- A straight member ties each landing leg of an aircraft to a central hub, which also carries a 0.4 kg radar.
- Datum: hub centre, measured along the member's axis.
- The hub's clamp has a 16 mm bore from 19.5 to 56 mm.
- The leg's axis crosses at 389.4 mm. The leg is 28 mm across and stands at 68.6° to the member.
- The leg's clamp has a 16 mm bore and grips from 52 to 5 mm short of that axis.
- Hard landings load it with about 160 N, in tension or compression.
- It stands 232 mm above the ground, in spray, mud and stubble.
- Four per aircraft, 80,000 a year.

Both clamps hold a plain 16 mm round, so a cut length of standard tube does the job with no machining. I choose 6063-T6, which is sold in this size and anodises well.

A 1 mm wall leaves 47 mm² of section, and 160 N gives only 3.4 MPa. Buckling isn't close either: for pinned ends, π² × 69,000 × 1,331/349² is about 7.4 kN. The thin wall keeps the piece to some 44 g.

The length is 349 mm, which puts each end 20 mm from its centre. The hub then grips 36 mm and the leg clamp 32 mm. At the leg, the near corner of the square-cut end still clears the tube by about 2 mm, so there is no need to cope or mitre it.

The model, in CadQuery:

```python
"""Brace: a cut length of round tube along z. Its hub end is at z = 0, which lies 20 mm from the hub's centre."""

import cadquery as cq

Z = cq.Vector(0, 0, 1)
BEAM_X = 188
LEG_Y = 217
LEG_TOP = 580
LEG_KNEE = 495
SKID_X = 262
SKID_Y = 393
FOOT_D = 44
BRACE_D = 16
BRACE_WALL = 1
BRACE_Z = 232
BRACE_GAP = 20
LEG_PATH = [(BEAM_X, LEG_Y, LEG_TOP), (BEAM_X, LEG_Y, LEG_KNEE), (SKID_X, SKID_Y, FOOT_D / 2)]
LEG_WAY = (cq.Vector(LEG_PATH[1]) - cq.Vector(LEG_PATH[2])).normalized()
BRACE_END = cq.Vector(LEG_PATH[1]) - LEG_WAY * ((LEG_KNEE - BRACE_Z) / LEG_WAY.z)
BRACE_L = round((BRACE_END - Z * BRACE_Z).Length - 2 * BRACE_GAP)
outer = BRACE_D
inner = BRACE_D - 2 * BRACE_WALL
length = BRACE_L

result = cq.Workplane("XY").circle(outer / 2).circle(inner / 2).extrude(length)
```
